Please design the ledge that runs round the inside of the drone's top hatch opening. Measure x aft from the opening's front edge, along the hatch's parting plane; the opening is 490 mm long. The ledge's top lies 2.25 mm below that plane and is glued to the pod's inside wall, whose half-width is about 33 mm at the front, 54 at the middle and 38 at the back. Frames support it from below.

A foam seal 5 mm wide lies on it, about 1.6 mm in from the wall. An M4 latch screw comes down at x 478 through an 8 mm pillar that stops on the ledge; its nut has a 13 mm flange glued underneath. A 28 by 28 mm satellite receiver sits across the middle at x 142. The camera mount lifts out between x 40 and 125, the battery and electronics between 157 and 466. We need 60 a year.

The ledge has to tie two thin pod walls together, seat a seal and still let everything lift out. I cut it from 2 mm plywood on the laser: flat, light, and easy to glue to the wall and frames. The outline follows the wall directly.

Two openings leave the ledge. The first runs from x 12 to 128 for the camera mount, the second from 156 to 470 for battery and electronics. The 28 mm bar between them is exactly as long as the receiver and braces the sides. Along the walls I keep 7 mm, which holds the 5 mm seal and its 1.6 mm offset. The rear bar is 20 mm, so the nut's 13 mm flange has wood all round it. The latch hole is 4.6 mm for the M4 screw. Inside corners have a 6 mm radius, so that no crack starts there.

The model, in build123d:

```python
"""Hatch sill."""

import functools
from build123d import *

SHELL = 1.05
BOND = 0.1
THIN_PLY = 2


def oval(x, low, high, half):
    """An upright station of the pod or boom."""
    mid, r = (low + high) / 2, (high - low) / 2
    return [(x, 0.3 * half, low), (x, 0.84 * half, mid - 0.82 * r), (x, 1.08 * half, mid), (x, 0.8 * half, mid + 0.78 * r), (x, 0.27 * half, high)]


def vane(tail, lead, half):
    """A station of the fin, from its trailing to its leading edge."""
    widths = ((0, 2.6), (0.2, 0.55 * half), (0.55, 1.12 * half), (0.9, 0.9 * half), (1, 0.34 * half))
    return [(tail[0] + (lead[0] - tail[0]) * f, w, tail[1] + (lead[1] - tail[1]) * f) for f, w in widths]


POD = [oval(0, 62, 68, 3), oval(1, 57, 74, 8), oval(22, 46, 95, 20), oval(80, 27, 121, 36), oval(160, 10, 151, 49),
       oval(260, 1, 177, 58), oval(360, 1, 193, 60), oval(460, 1, 203, 58), oval(540, 1, 209, 52)]
HUMP = [[(590, 13, 1), (592, 38, 16), (594, 47, 105), (620, 34, 197), (628, 11, 214)],
        [(620, 12, 1), (621, 35, 14), (611, 44, 117), (666, 27, 204), (694, 9, 217)],
        [(642, 11, 1), (642, 33, 13), (620, 40, 121), (699, 24, 213), (754, 8, 211)],
        [(662, 11, 1), (660, 31, 12), (633, 33, 114), (705, 26, 218), (774, 7, 195)],
        [(682, 10, 1), (679, 30, 11), (641, 31, 104), (681, 28, 198), (749, 23, 180)],
        [(702, 10, 1), (699, 29, 11), (660, 29, 88), (683, 17, 156), (701, 6, 167)],
        [(724, 9, 1), (721, 27, 10), (676, 28, 61), (662, 26, 103), (684, 11, 122)],
        [(750, 8, 1), (748, 24, 10), (731, 28, 43), (707, 24, 70), (700, 8, 71)]]
BOOM = [[(790, 7, 2), (790, 20, 7), (790, 26, 35), (790, 22, 64), (790, 8, 68)],
        [(865, 6, 6), (865, 18, 11), (865, 23, 38), (865, 20, 64), (865, 7, 69)], oval(950, 10, 70, 18)]
FIN = [[(1040, 5, 13), (1038, 14, 20), (1030, 18, 42), (1022, 12, 64), (1020, 4, 72)],
       [(1130, 4, 17), (1125, 11, 24), (1105, 16, 55), (1078, 10, 92), (1070, 3, 100)],
       [(1210, 3, 12), (1198, 8, 26), (1155, 15, 75), (1111, 10, 122), (1102, 3, 133)],
       [(1249, 3, 10), (1230, 7, 32), (1178, 14, 92), (1129, 10, 146), (1120, 4, 156)],
       vane((1253, 45), (1135, 178), 12), vane((1258, 110), (1154, 204), 11), vane((1263, 175), (1170, 230), 10),
       vane((1267, 232), (1183, 252), 9), vane((1269, 264), (1191, 264), 9)]
LINES = POD + HUMP + BOOM + FIN
HATCH_SLOPE = 7
HATCH_LENGTH = 490
HATCH = Pos(103, 0, 102) * Rot(Y=-HATCH_SLOPE)  # front edge of the hatch, on its parting plane
SILL_TOP = -2.25
BAYS = ((12, 128), (156, 470))  # openings in the sill for camera and battery
LATCH_X = 478


def plate(sketch, thickness):
    """Sheet of that outline, with its middle plane at Z = 0."""
    with BuildPart() as sheet:
        extrude(Pos(Z=-thickness / 2) * sketch, thickness, dir=(0, 0, 1))
    return sheet.part


def spot(place, *point):
    return (place * Pos(*point)).position if point else place.position


def steps(first, last, count):
    return [first + (last - first) * k / count for k in range(count + 1)]


def fair(points, t):
    """The point at t (0 to 1) on the smooth cubic curve that the guide points steer."""
    spans = len(points) - 3
    knots = [0] * 3 + steps(0, 1, spans) + [1] * 3
    span = min(int(t * spans), spans - 1)
    p = list(points[span:span + 4])
    for r in (1, 2, 3):
        for j in range(3, r - 1, -1):
            share = (t - knots[span + j]) / (knots[span + j + 4 - r] - knots[span + j])
            p[j] = tuple(a + (b - a) * share for a, b in zip(p[j - 1], p[j]))
    return p[3]


@functools.cache
def hull_point(u, v):
    """On the right side: u from the nose to the fin's top, v from the keel to the crown."""
    row = [fair(line, u) for line in zip(*LINES)]
    return Vector(fair([(row[0][0], 0, row[0][2]), *row, (row[-1][0], 0, row[-1][2])], v))


def hull_section(u, depth):
    """Half a station, that far under the outer surface."""
    points, step = [], 1e-4
    for v in steps(0, 1, 16):
        p = hull_point(u, v)
        along = hull_point(min(u + step, 1), v) - hull_point(max(u - step, 0), v)
        around = hull_point(u, v + step) - hull_point(u, v - step) if 0 < v < 1 else Vector(0, 1 - 2 * v, 0)
        q = p + along.cross(around).normalized() * depth
        points.append(Vector(depth, q.Y, q.Z) if u == 0 else Vector(q.X, q.Y, p.Z) if u == 1 else q)
    square = Vector(0, (points[1] - points[0]).length, 0), Vector(0, -(points[-1] - points[-2]).length, 0)
    return Wire([Edge.make_spline(points, square, parameters=list(range(17)), scale=False)])


@functools.cache
def hull_skin(depth):
    return Shell.make_loft([hull_section(u, depth) for u in steps(0, 1, 65)]).face()


def to_wall(start, way, depth=SHELL + BOND):
    """Distance from a point inside the fuselage to its right wall."""
    way = Vector(way).normalized()
    return min(d for hit, _ in hull_skin(depth).find_intersection_points(Axis(start, way)) if (d := (hit - Vector(start)).dot(way)) > 0)


def deck(level, x0, x1, inset):
    """The pod's plan at a level above the hatch's parting plane, from x0 to x1."""
    side = [(x, to_wall(spot(HATCH, x, 0, level), (0, 1, 0)) - inset) for x in steps(x0, x1, 12)]
    right, left = Edge.make_spline(side), Edge.make_spline([(x, -y) for x, y in side[::-1]])
    return Face(Wire([left, Edge.make_line(left @ 1, right @ 0), right, Edge.make_line(right @ 1, left @ 0)]))


def rounded_deck(level, x0, x1, inset, radius):
    outline = deck(level, x0, x1, inset)
    return outline.fillet_2d(radius, outline.vertices())


with BuildSketch() as outline:
    add(deck(SILL_TOP, 0, HATCH_LENGTH, 0))
    for x0, x1 in BAYS:
        add(rounded_deck(SILL_TOP, x0, x1, 7, 6), mode=Mode.SUBTRACT)
    with Locations((LATCH_X, 0)):
        Circle(2.3, mode=Mode.SUBTRACT)

result = plate(outline.sketch, THIN_PLY)
```
